The outer shell of a side-address ribbon microphone; 400 a year. Heights are from the underside of its base ring, X is sideways and the front is -Y.

- Sound must reach a 53 mm long ribbon, centred at 187 mm, from front and rear.
- Base: 45 mm ring up to 9 mm, then a 40.2 mm register up to 17 mm, with M2.5 threads at 13 mm, 50 and 130 degrees from +X.
- Top bar: 39.9 mm long in X, 12.9 mm wide, from 236 to 244 mm, its long top edges rounded to 6 mm, with an M2 thread in each end at 239 mm.
- Two formed mesh panels are bonded inside, on 8 mm skirts that fit a 40 mm bore. Silver-loaded epoxy under the skirts earths them to the shell.
- The shell is lowered over internals 39 mm across.
- A switch lever, 2.2 mm thick, leaves the front at 10.6 mm; with its sideways swing it takes up 2.4 mm to either side of the middle.
- Load: 4 N at the top, from any side. Permanent magnets sit inside.

The shell has to be non-magnetic and mostly open, yet carry the top bar. I turn it from 45 × 40 mm brass C360 tube, so the stock bore already fits the mesh skirts, then mill it and paint the outside only. The bore stays bare, to earth the mesh and to keep its fits.

One curved cut on each face thins it from 45 mm to 12.6 mm at the top. That opens front and rear and leaves two side rails. By itself the cut runs out through the wall at only 7 degrees, which makes the foot of each opening, at 77 mm, a knife edge that can cut a hand, and the sides stay sharp for some way up. So I mill the edge back to where the wall is 0.3 mm thick, from the lowest slot, where it has opened to 56 degrees, down to the foot. The foot then lies 2.3 mm lower, at 74.4 mm; the mesh behind it reaches down to 68 mm and still closes the opening. The edge's corners are rounded to 0.1 mm with a stone before painting; the model has them square. Fourteen 3.4 mm slots in each edge open the rails beside the ribbon and leave a 7.6 mm spine. A sideways push is the worst: at the lowest slot, 4 N at the top gives at most 2 × 84 / 7.9 = 21 MPa in each spine.

The lower bore is opened to 40.3 mm, 0.1 mm over the register. A 6 × 3.2 mm notch clears the lever. Countersinks set the screw heads 0.2 mm below the surface.

The model, in FreeCAD:

```python
"""Body."""

import math

import FreeCAD as App
import Part
from FreeCAD import Vector

BODY_D, BORE_D, SEAM, TOP = 45, 40, 9, 244
WEDGE = [(22.5, 58), (11.4, 158), (6.3, TOP)]  # half thickness at three heights
TIP_R, EDGE = 6, 0.3
LIP_T, LIP_X = 0.3, 17  # wall left at the openings' edges, and how far out they are milled: at this X they reach the lowest slot
SLOTS, SLOT_W, SLOT_PITCH, SLOT_Z, SPINE = 14, 3.4, 5, 161.7, 7.6
NOTCH_W, NOTCH_H, NOTCH_R = 6, 3.2, 1
BAR_SCREW_Z = 239
SEAT_D = 40.3
REGISTER_H = 8
REAR_SCREW_Z = 13
REAR_SCREW_ANGLES = (50, 130)
HEAD_SEAT = 22.3  # radius at which the countersunk heads end
RAIL_Z = SEAM + REGISTER_H


def turned(*profile):
    """The solid that a half section of (radius, z) gives about Z."""
    points = [Vector(x, 0, z) for x, z in profile]
    face = Part.Face(Part.makePolygon(points + points[:1]))
    return face.revolve(Vector(0, 0, 0), Vector(0, 0, 1), 360)


def radial(angle, radius, z):
    """A plane on a cylinder, with its Z pointing outward."""
    x, y = math.cos(math.radians(angle)), math.sin(math.radians(angle))
    return App.Placement(Vector(radius * x, radius * y, z), App.Rotation(Vector(0, 0, 1), Vector(x, y, 0)))


r = BODY_D / 2
body = turned((SEAT_D / 2 + EDGE, SEAM), (r - EDGE, SEAM), (r, SEAM + EDGE), (r, TOP), (BORE_D / 2, TOP),
              (BORE_D / 2, RAIL_Z + 1), (SEAT_D / 2, RAIL_Z + 1), (SEAT_D / 2, SEAM + EDGE))

(y0, z0), (y1, z1), (y2, z2) = WEDGE
right = Part.Arc(*[Vector(-BODY_D, y, z) for y, z in WEDGE]).toShape()
left = Part.Arc(*[Vector(-BODY_D, -y, z) for y, z in reversed(WEDGE)]).toShape()
tip = Part.LineSegment(Vector(-BODY_D, y2, z2), Vector(-BODY_D, -y2, z2)).toShape()
base = Part.makePolygon([
    Vector(-BODY_D, y, z)
    for y, z in ((-y0, z0), (-r - 1, z0), (-r - 1, 0), (r + 1, 0), (r + 1, z0), (y0, z0))
])
outline = Part.Wire([right, tip, left] + base.Edges)
wedge = Part.Face(outline).extrude(Vector(2 * BODY_D, 0, 0))
tip_edges = [e for e in wedge.Edges if e.BoundBox.ZMin > TOP - 1 and e.BoundBox.XLength > 1]
wedge = wedge.makeFillet(TIP_R, tip_edges)
body = body.common(wedge)

# The wedge runs out through the wall in a knife edge, which is milled back to LIP_T; its corners are then stoned to 0.1
centre = right.Curve.Center
sweep_r = right.Curve.Radius
lip = []
for x in range(-LIP_X, LIP_X + 1):
    y = math.sqrt((BORE_D / 2 + LIP_T) ** 2 - x ** 2)
    lip.append(Vector(x, -BODY_D, centre.z - math.sqrt(sweep_r ** 2 - (centre.y - y) ** 2)))
curve = Part.BSplineCurve()
curve.interpolate(lip)
outline = Part.Wire([curve.toShape(), Part.LineSegment(lip[-1], lip[0]).toShape()])
body = body.cut(Part.Face(outline).extrude(Vector(0, 2 * BODY_D, 0)))

slots = []
for i in range(SLOTS):
    z = SLOT_Z + i * SLOT_PITCH - SLOT_W / 2
    for y in (SPINE / 2, -SPINE / 2 - r):
        slots.append(Part.makeBox(2 * BODY_D, r, SLOT_W, Vector(-BODY_D, y, z)))
body = body.cut(slots)

notch = Part.makeBox(NOTCH_W, BODY_D, 2 * NOTCH_H, Vector(-NOTCH_W / 2, -BODY_D, SEAM - NOTCH_H))
notch = notch.makeFillet(NOTCH_R, [e for e in notch.Edges if e.BoundBox.YLength > 1])
body = body.cut(notch)

start = r + 1  # the countersinks begin clear of the surface
for d, z, angles in ((2, BAR_SCREW_Z, (0, 180)), (2.5, REAR_SCREW_Z, REAR_SCREW_ANGLES)):
    head_r = 1.12 * d + start - HEAD_SEAT
    for angle in angles:
        hole = Part.makeCylinder(1.2 * d / 2, 6, Vector(0, 0, 0), Vector(0, 0, -1))
        head = Part.makeCone(head_r, 0, head_r, Vector(0, 0, 0), Vector(0, 0, -1))
        screw = hole.fuse(head)
        screw.Placement = radial(angle, start, z)
        body = body.cut(screw)

result = body.removeSplitter()
Part.show(result)
```
